- Piston of a double-acting gripper cylinder with a 20 mm hard-anodised bore. It also guides the lower end of the rod.
- Datum: the flat 12 mm boss on which it stops when closed, measuring up.
- Rod nose: 6.95 mm across, its end at 6.3 mm. An M4 x 10 cap screw from below holds it, head 7 x 4 mm, clear of the boss.
- A clamped ring, bore 7 mm, rests on the piston at 10.2 mm.
- It carries a ring magnet 19 x 12 x 3 mm, free of clamping load, which works switches outside.
- Seals to house: piston seal 20 x 14 x 2.2, and an O-ring 7 x 1 round the nose.
- Loads at 7 bar: 220 N up, 165 N down; side load about 70 N by estimate.
- Greased, 0 to 60 °C. 1,500 a year.

Brass C360 slides well on the anodised bore, is non-magnetic and turns quickly, so the piston can be its own bearing. At 19.9 mm diameter and 7 mm high, it has a land above and below the 2.4 mm seal groove. Inside their chamfers they give about 4 mm of bearing length, under 1 MPa at 70 N.

A spigot of 11.94 mm takes the bonded magnet and stands 0.2 mm above it, so the clamped ring rests on brass. Inside, a 7 mm seat centres the nose, with 0.3 mm left under its end. Above it, an 8.6 mm step squeezes the O-ring by about 18%, which closes the leak path along the screw.

The counterbore is 4.3 mm deep and sinks the screw head 0.3 mm. The web between head and nose is 1.7 mm thick. Rim, groove, spigot and seat are turned in one holding, so they share one axis.

The model, in CadQuery:

```python
"""Piston."""

import cadquery as cq

EDGE = 0.3  # broken edges and lead-ins
PISTON_D, PISTON_H = 19.9, 7
PISTON_GROOVE_D, PISTON_GROOVE_W = 14, 2.4
SPIGOT_PLAY = 0.06  # in the magnet, which is bonded on it
PILOT_D, PILOT_H = 7, 4.2  # seat for the rod's nose
SCREW_CLEAR, SCREW_BORE_D, SCREW_SEAT = 4.5, 8, 4.3
JOINT_SEAT_D = 8.6
JOINT_SEAT_H = 1.5
MAGNET_BORE = 12
MAGNET_H = 3
MAGNET_PLAY = 0.2
SPIGOT_TOP = PISTON_H + MAGNET_H + MAGNET_PLAY


def piston_profile():
    """Corners (radius, z) of the piston from its spigot down, without the seal's groove."""
    spigot, rim = (MAGNET_BORE - SPIGOT_PLAY) / 2, PISTON_D / 2
    return [(spigot - EDGE, SPIGOT_TOP), (spigot, SPIGOT_TOP - EDGE), (spigot, PISTON_H),
            (rim - EDGE, PISTON_H), (rim, PISTON_H - EDGE), (rim, EDGE), (rim - EDGE, 0)]


def seat_profile():
    """Corners (radius, z) of the piston's seats for the joint O-ring and the rod's nose, from the mouth down."""
    ring, pilot, step = JOINT_SEAT_D / 2, PILOT_D / 2, SPIGOT_TOP - JOINT_SEAT_H
    return [(ring + EDGE, SPIGOT_TOP), (ring, SPIGOT_TOP - EDGE), (ring, step), (pilot, step), (pilot, SPIGOT_TOP - PILOT_H)]


groove = (
    cq.Workplane("XY", origin=(0, 0, (PISTON_H - PISTON_GROOVE_W) / 2))
    .circle(PISTON_D)
    .circle(PISTON_GROOVE_D / 2)
    .extrude(PISTON_GROOVE_W)
)

piston = (
    cq.Workplane("XZ")
    .polyline([(0, 0), *reversed(piston_profile()), *seat_profile(), (0, SPIGOT_TOP - PILOT_H)])
    .close()
    .revolve(360, (0, 0), (0, 1))
    .cut(groove)
)

# Hole for the screw, its head sunk
piston = (
    piston.faces("<Z")
    .workplane(origin=(0, 0, 0))
    .cboreHole(SCREW_CLEAR, SCREW_BORE_D, SCREW_SEAT)
    .faces("<Z")
    .edges(cq.selectors.RadiusNthSelector(0))
    .chamfer(EDGE)
)

result = piston
```
